A hydraulic cylinder's stop screw is pushed upward by oil with up to 134 kN (210 bar on a 90 mm shank), and this lid must hold it down through an adjustable thrust plug. With the screw's axis and the housing's top face as datum, the housing is 220 x 220 mm, reaching 117.5 mm behind the axis, and has a seat 162 mm across and 21 deep; four M16 screws pass at ±85 and ±40 mm; the plug has an M80x2 thread from 7 mm below the datum upward, a 77 mm pilot under it and a 105 mm lock nut on the lid; and a 68 mm roller bearing lies 15 to 34 mm down, on a worm wheel 138.5 mm across. The plug is screwed further down as a washer wears, the worm's mesh, 66 mm behind the axis, needs grease from above, and 600 lids are made a year.

All 134 kN passes from the plug's thread out to four screws, 33 kN each, so the lid is C45 steel. It is flame-cut from 60 mm plate. Spigot, boss, pilot bore and thread are then turned in one chucking, which keeps the plug true to the housing.

The plate is 25 mm thick where it carries load. Behind the screws and plug, from 75 mm behind the axis, it is thinned to 12. A boss of 116 mm reaches 30 mm down round the bearing and stops 4 mm above the wheel. It stiffens the middle. The thread is 32 mm long: 134 000 / (π x 80 x 32) = 17 N/mm² in shear.

A 4 mm run-out under the thread lets the plug follow the wear. The spigot has 0.1 mm of play in its seat. The grease hole is 64 mm behind the axis, outside both boss and lock nut, so grease drops into the mesh.

The model, in CadQuery:

```python
"""Housing lid."""

import cadquery as cq

BARREL_W = 220
BARREL_D = 210
HOUSING_REAR, HOUSING_H, LID_RIM_T, HOUSING_DRAFT = -120, 115, 12, 2.5
HOUSING_LID_T, LID_RIM_Y = 25, -75  # ahead of its thin rear rim the lid holds the stop screw down
LID_SEAT = 162
LID_SPIGOT = 19
LID_BOSS_D = 116
LID_BOSS_H = 30
LID_GREASE_Y = -64
HOUSING_HOLES = [(x, y) for x in (-85, 85) for y in (-40, 40)]
WHEEL_W = 30
WHEEL_Z = 66
STOP_BEARING_H = 19
STOP_BEARING_Z = WHEEL_Z + WHEEL_W / 2
PLUG_Z = STOP_BEARING_Z + STOP_BEARING_H
PLUG_THREAD = 80
PLUG_PITCH = 2
PLUG_PILOT = 77
PLUG_PILOT_H = 8
LID_THREAD_END = PLUG_Z + PLUG_PILOT_H - HOUSING_H
CLEAR = {16: 17.5}

r = LID_SEAT / 2 - 0.05
rear = HOUSING_REAR + HOUSING_DRAFT
front = BARREL_D / 2 - HOUSING_DRAFT

plate = (
    cq.Workplane("XY", origin=(0, rear, 0))
    .box(BARREL_W, front - rear, HOUSING_LID_T, centered=(True, False, False))
    .edges("|Z").fillet(2)
)
rim_step = cq.Workplane("XY", origin=(0, HOUSING_REAR, LID_RIM_T)).box(
    BARREL_W, LID_RIM_Y - HOUSING_REAR, HOUSING_LID_T - LID_RIM_T, centered=(True, False, False)
)
spigot = cq.Workplane("XY").circle(r).extrude(-LID_SPIGOT).faces("<Z").chamfer(1)
boss = cq.Workplane("XY").circle(LID_BOSS_D / 2).extrude(-LID_BOSS_H)
run_out = (
    cq.Workplane("XY", origin=(0, 0, LID_THREAD_END - 2 * PLUG_PITCH))
    .circle((PLUG_THREAD + 1) / 2)
    .extrude(2 * PLUG_PITCH)
)

lid = (
    plate.cut(rim_step)
    .union(spigot)
    .union(boss)
    .faces(">Z").workplane(origin=(0, 0, 0))
    .hole(PLUG_PILOT)
    .faces(">Z").workplane(origin=(0, 0, 0))
    .hole(PLUG_THREAD, HOUSING_LID_T - LID_THREAD_END)
    .cut(run_out)  # run-out of the thread
    .faces(">Z").workplane(origin=(0, 0, 0))
    .pushPoints(HOUSING_HOLES)
    .hole(CLEAR[16])
    .faces(">Z").workplane(origin=(0, 0, 0))
    .pushPoints([(0, LID_GREASE_Y)])
    .cboreHole(5, 6, 8)  # grease falls into the mesh
)

result = lid
```
